Each jaw of a robot's sack gripper has a bar that holds eight 14 mm steel fingers upright at 80 mm pitch; they go down between conveyor rollers and then 200 mm inward under the sack. From the bar's middle, two swing arms end on its top at 235 mm to each side, 20 mm wide and 30 deep, each with an M8 thread upward; each finger's top is level with the bar's, with an M6 cross thread 15 mm lower, and the rollers' tops are 78 mm below. Sack, acceleration and press load a bar with up to 740 N, about 100 mm inside it, and 600 bars are needed a year.

Eight fingers at 80 mm need 560 mm between the outer ones, so the bar is 620 long. A 30 mm square section matches the arms' ends and guides each finger over twice its diameter. It leaves 48 mm to the rollers.

The finger holes are 14.25 mm, so bright rod slips in. An M6 screw through a side hole then draws each finger hard against the wall, and the play does not show as wobble. The two 9 mm holes for the arms' screws fall between fingers, 35 mm from the nearest.

Between the arms, 740 N bends the bar with about 28 N m. At a finger hole 15.75 mm of width is left, or 2,360 mm³, and the stress is 12 MPa. The fingers' lever also twists the bar, with about 28 N m beside each arm, or 5 MPa in the full section. Both are light for 6061-T6, which also keeps the swinging mass low.

Square bar needs only sawing and a drilling jig.

CAD program (OpenSCAD, mm):

```openscad
// Finger bar.

$fn = 96;

clear_6 = 6.6;
clear_8 = 9;

arm_y = 235;

bar = 30;
bar_length = 620;
fingers = 8;
pitch = 80;
finger = 14;
play = 0.25;

eps = 0.5;

FINGERS = [for (k = [0 : fingers - 1]) (k - (fingers - 1) / 2) * pitch];

module through_hole(d) {
    cylinder(d = d, h = bar + 2 * eps, center = true);
}

difference() {
    cube([bar, bar_length, bar], center = true);

    for (y = FINGERS) translate([0, y, 0]) {
        // fingers
        through_hole(finger + play);

        // finger screws
        rotate([0, 90, 0]) cylinder(d = clear_6, h = bar / 2 + eps);
    }

    // arm screws
    for (side = [1, -1])
        translate([0, side * arm_y, 0]) through_hole(clear_8);
}
```
